This piece joins a servo motor to its reducer and mounts the pair in a robot's turntable. Each robot has two, the same for the swing and the shoulder, so 120 a year.

Zero is the motor's mounting face, with the motor on the plus side. Motor: 130 mm frame, 110 spigot, four M8 on 145. Reducer: 190 pilot with an O-ring, case face at −50, 222 across, twelve M8 on 204. Between them a 62 x 7 lip seal runs on a 40 mm sleeve, its outer face at −7. The room below holds grease at 0.3 bar and is filled from the motor's side through an M8 x 1 nipple.

The turntable has 280 mm seats with eight M10 on 256 and an 8 mm dowel on that circle. One seat bears at +68, from the motor's side. The other bears at +50, from the reducer's side, and there the cup passes through a 229 mm bore. Peak torque is 1,900 N·m.

Two mountings, one bearing at +68 and the other at +50, fix an 18 mm flange with both faces machined. With that, one casting serves both joints.

I sand-cast it in A356, T6, flange down, and turn it all over in two chuckings. The input gear needs the motor's spigot, the seal's seat and the reducer's pilot coaxial, so the second chucking is set true to the first.

The body is 224 mm across, so it slides through the 229 mm bore, and 202 inside, a wall of 11 mm. The floor under the motor is 26 mm thick. The M8 threads and their drill points go 19.75 mm into it, so more than 6 mm stays closed and no grease creeps up the screws.

The nipple's port stands beside the motor, 88 mm from the axis, and opens through the floor. At peak torque each M10 carries 1,900 / (8 × 0.128) = 1.9 kN.

The model, in build123d:

```python
"""Drive cup."""

import math
from typing import NamedTuple
from build123d import *

class Holes(NamedTuple):
    """A pattern of holes, drilled into the face `plane`."""
    plane: Plane
    points: list
    d: float
    depth: float
    kind: str = "through"  # through, blind, reamed, tapped or tapped through
    sink: float = 0  # diameter of a countersink
    recess: tuple = ()  # diameter and depth of a counterbore
    fine: float = 0  # pitch of a fine thread


PITCH = {2: 0.4, 3: 0.5, 4: 0.7, 5: 0.8, 6: 1, 8: 1.25, 10: 1.5, 12: 1.75}  # ISO coarse
CLEAR = {3: 3.4, 4: 4.5, 5: 5.5, 6: 6.6, 8: 9, 10: 11, 12: 13.5}
LEAD_IN = 1
DOWEL_D = 8
DOWEL_FREE = DOWEL_D + 0.02
BELOW = (Align.CENTER, Align.CENTER, Align.MAX)
WAYS = {"+X": (1, 0, 0), "-X": (-1, 0, 0), "+Y": (0, 1, 0), "-Y": (0, -1, 0), "+Z": (0, 0, 1), "-Z": (0, 0, -1)}


def facing(way, at, centre=(0, 0, 0)):
    """The plane that looks along `way` at that coordinate. Its x is X, or Y if it looks along X."""
    origin = [at if axis == way[1] else value for axis, value in zip("XYZ", centre)]
    return Plane(origin, x_dir=(0, 1, 0) if way[1] == "X" else (1, 0, 0), z_dir=WAYS[way])


def polar(r, angle):
    return r * math.cos(math.radians(angle)), r * math.sin(math.radians(angle))


def ring(circle, count, start=0):
    return [polar(circle / 2, start + 360 * k / count) for k in range(count)]


def pitch_of(holes):
    return holes.fine or PITCH[holes.d]


def drill(*patterns):
    for holes in patterns:
        with Locations(*[holes.plane.location * Pos(x, y) for x, y in holes.points]):
            Cylinder(holes.d / 2, holes.depth, align=BELOW, mode=Mode.SUBTRACT)
            if holes.kind == "tapped":  # the drill goes three pitches past the thread
                Cylinder(round(holes.d - pitch_of(holes), 1) / 2, holes.depth + 3 * pitch_of(holes), align=BELOW, mode=Mode.SUBTRACT)
            if holes.recess:
                Cylinder(holes.recess[0] / 2, holes.recess[1], align=BELOW, mode=Mode.SUBTRACT)
            if holes.sink:
                Cone(holes.d / 2, holes.sink / 2, (holes.sink - holes.d) / 2, align=BELOW, mode=Mode.SUBTRACT)


def chamfered(profile):
    """The corners of a turned profile, (r, z); a third number is a chamfer on that corner."""
    points = []
    for before, corner, after in zip([profile[-1], *profile], profile, [*profile[1:], profile[0]]):
        for other in (before, after) if len(corner) == 3 else ():
            share = corner[2] / math.dist(corner[:2], other[:2])
            points.append(tuple(a + (b - a) * share for a, b in zip(corner[:2], other)))
        if len(corner) == 2:
            points.append(corner)
    return points


def outline(plane, points, radius=0):
    """A polygon on a plane, with rounded corners."""
    turn = sum(a[0] * b[1] - a[1] * b[0] for a, b in zip(points, [*points[1:], points[0]]))
    with BuildSketch(plane) as sketch:
        Polygon(*(points if turn > 0 else points[::-1]), align=None)
        if radius:
            fillet(sketch.vertices(), radius)
    return sketch.sketch


def spin(profile, plane=Plane.XY, mode=Mode.ADD):
    """Revolves a profile about the normal of a plane."""
    section = Plane(plane.origin, x_dir=plane.x_dir, z_dir=-plane.y_dir)
    revolve(outline(section, chamfered(profile)), Axis(plane.origin, plane.z_dir), mode=mode)


class Servo(NamedTuple):
    frame: float
    length: float
    flange: float  # thickness
    spigot: float
    circle: float  # of its four screws
    hole: float
    shaft: float
    shaft_length: float
    key: float
    brake: float  # length of the brake
    cap: float  # length of the encoder


MAIN_MOTOR = Servo(130, 200, 12, 110, 145, 9, 22, 57, 6, 42, 50)  # 1.5 kW, axes 1 and 2


def motor_screws(motor, plane, d, depth, kind="through", **more):
    return Holes(plane, ring(motor.circle, 4, 45), d, depth, kind, **more)


class Cycloid(NamedTuple):
    outside: float
    pilot: float
    circle: float  # of the case screws
    flange_face: float
    flange: float
    output: float
    output_face: float
    output_circle: float
    output_screws: int
    face_ring: float  # bore of the O-ring in the output face
    inlet: tuple  # the grease nipple, beside the motor; the grease leaves on the other side of the gearing, through the hub under the carrier


MAIN_REDUCER = Cycloid(222, 190, 204, -50, 22, 168, -114, 146, 12, 120, (45, -76))
CASE_SCREWS = 12
PILOT_DEPTH, SEAL_DEPTH, FLOOR_DEPTH, STEP_DEPTH = 6, 14, 26, 30  # below the motor's flange
SEAL_D = 62
SEAL_SHOULDER = 48
PORT_THREAD, PORT_PITCH, PORT_BORE = 8, 1, 7  # grease ports
FIT, WIDE_FIT = 0.04, 0.22  # play of the motor's spigot and the reducer's pilot in the cup, and of the cup's flange in the turntable's seat


def case_holes(reducer):
    return Holes(facing("-Z", reducer.flange_face - reducer.flange), ring(reducer.circle, CASE_SCREWS, 15), CLEAR[8], reducer.flange)


def grease_port(plane, points, depth, kind="tapped through"):
    return Holes(plane, points, PORT_THREAD, depth, kind, fine=PORT_PITCH)


def drive_bore(reducer):
    """The stepped bore between a motor and its reducer, from the motor's flange down."""
    spigot, pilot = MAIN_MOTOR.spigot / 2 + FIT / 4, reducer.pilot / 2 + FIT / 4
    return [(spigot, 0, LEAD_IN), (spigot, -PILOT_DEPTH), (SEAL_D / 2, -PILOT_DEPTH, LEAD_IN), (SEAL_D / 2, -SEAL_DEPTH), (SEAL_SHOULDER / 2, -SEAL_DEPTH),
            (SEAL_SHOULDER / 2, -FLOOR_DEPTH), (pilot - 2, -FLOOR_DEPTH), (pilot - 2, -STEP_DEPTH), (pilot, -STEP_DEPTH), (pilot, reducer.flange_face, LEAD_IN)]


def drive_holes(reducer, motor_face):
    """Threads for the motor, the reducer's case, and the grease nipple."""
    case_face = Plane(motor_face.location * facing("-Z", reducer.flange_face).location)
    return [motor_screws(MAIN_MOTOR, motor_face, 8, 16, "tapped"), Holes(case_face, case_holes(reducer).points, 8, 18, "tapped"),
            grease_port(motor_face, [reducer.inlet], 10, "tapped"), Holes(motor_face, [reducer.inlet], PORT_BORE, FLOOR_DEPTH)]


CUP_D, CUP_BORE, CUP_FLANGE_D, CUP_FLANGE_LOW, CUP_FLANGE_TOP = 224, 202, 280, 50, 68
CUP_SCREWS, CUP_DOWEL = ring(256, 8, 22.5), ring(256, 1)
CUP_HOLES = Holes(facing("+Z", CUP_FLANGE_TOP), CUP_SCREWS, CLEAR[10], CUP_FLANGE_TOP - CUP_FLANGE_LOW)
CUP_DOWEL_HOLE = CUP_HOLES._replace(points=CUP_DOWEL, d=DOWEL_FREE, kind="reamed")
CUP_PROFILE = [*drive_bore(MAIN_REDUCER), (CUP_D / 2, MAIN_REDUCER.flange_face, 1), (CUP_D / 2, CUP_FLANGE_LOW, 1),
               ((CUP_FLANGE_D - WIDE_FIT) / 2, CUP_FLANGE_LOW, 1), ((CUP_FLANGE_D - WIDE_FIT) / 2, CUP_FLANGE_TOP, 1), (CUP_BORE / 2, CUP_FLANGE_TOP, 1), (CUP_BORE / 2, 0, 3)]

with BuildPart() as cup:
    spin(CUP_PROFILE)
    drill(CUP_HOLES, CUP_DOWEL_HOLE, *drive_holes(MAIN_REDUCER, Plane.XY))

result = cup.part
```
